Please draw the fixed axle for an intermediate gear in a robot's wrist. It stands on the cheek of the wrist body, which is the datum face, and doesn't turn.

- Cheek: reamed hole Ø16 H7, 26 mm deep.
- Gear: 18 mm wide, starting 3 mm off the cheek. It runs on a 20×42×12 ball bearing whose near side must lie 6 mm off the cheek. Only the inner ring, about Ø27 outside, may be touched.
- The bearing must be held endways and be removable.
- The gear cover leaves 35 mm above the cheek.

The driving and driven gears lie in line with this axle, so both tooth forces push the same way: 1.2 kN together at the worst stop, in the middle of the bearing. The gear turns at about 1,000 rpm in oil. We need 40 a year.

This is a short cantilever with two precise seats, so it is turned from 42CrMo4 bar and both seats are ground.

The lower shank is Ø16.03 and 24 mm long. It presses into the reamed hole and leaves 2 mm below it. A collar, Ø26 and 6 mm high, rests on the cheek and sets the bearing's height; being smaller than the inner ring's Ø27, it stays clear of the turning parts.

The bearing seat is Ø20.01. Above it, a groove of Ø19, 1.3 mm wide, takes a standard 1.2 mm circlip, so the gear comes off without drawing the pin. The top ends at 22 mm, well under the cover.

A grinding wheel can't leave a square corner where a seat meets the collar. Its radius, some 0.3 mm, would catch on the edge of the reamed hole and hold the collar off the cheek by up to as much. So each seat has a relief beside the collar, 2 mm wide and 0.3 mm deep, with a 0.3 mm corner radius, and the wheel runs out in it. The shank is Ø15.4 there, and the hole grips it only from 2 mm down.

Bending is greatest where that grip begins: 1,200 N × 14 mm = 16.8 Nm, which on Ø15.4 gives 47 MPa. That is low for 42CrMo4. The circlip groove lies beyond the load, so it doesn't weaken the pin.

The part in CadQuery (millimetres):

```python
"""Idler pin."""

import cadquery as cq

LEAD = 0.5  # lead-in chamfer
FRONT = (20, 42, 12)
IDLER_PIN = [(16 + 0.03, 24), (26, 6), (FRONT[0] + 0.01, 16)]  # (diameter, length), z rising
IDLER_GROOVE = (19, 6 + FRONT[2], 1.3)
SEAT_RELIEFS = [(15.4, -2, 2, 0.3), (19.4, 6, 2, 0.3)]  # the grinding wheel runs out in them, so that the collar lies flat on the cheek


def groove(root_d, z, width, radius=0):
    ring = cq.Workplane("XY", origin=(0, 0, z)).circle(root_d / 2 + 6).circle(root_d / 2).extrude(width)
    return ring.edges("%CIRCLE").fillet(radius) if radius else ring


part = cq.Workplane("XY", origin=(0, 0, -24)).circle(IDLER_PIN[0][0] / 2).extrude(IDLER_PIN[0][1])
for d, length in IDLER_PIN[1:]:
    part = part.faces(">Z").workplane().circle(d / 2).extrude(length)

# both ends, then the collar
part = part.faces("<Z or >Z").edges().chamfer(LEAD)
part = part.edges(cq.selectors.RadiusNthSelector(-1)).chamfer(LEAD)

for size in [IDLER_GROOVE, *SEAT_RELIEFS]:
    part = part.cut(groove(*size))

result = part
```
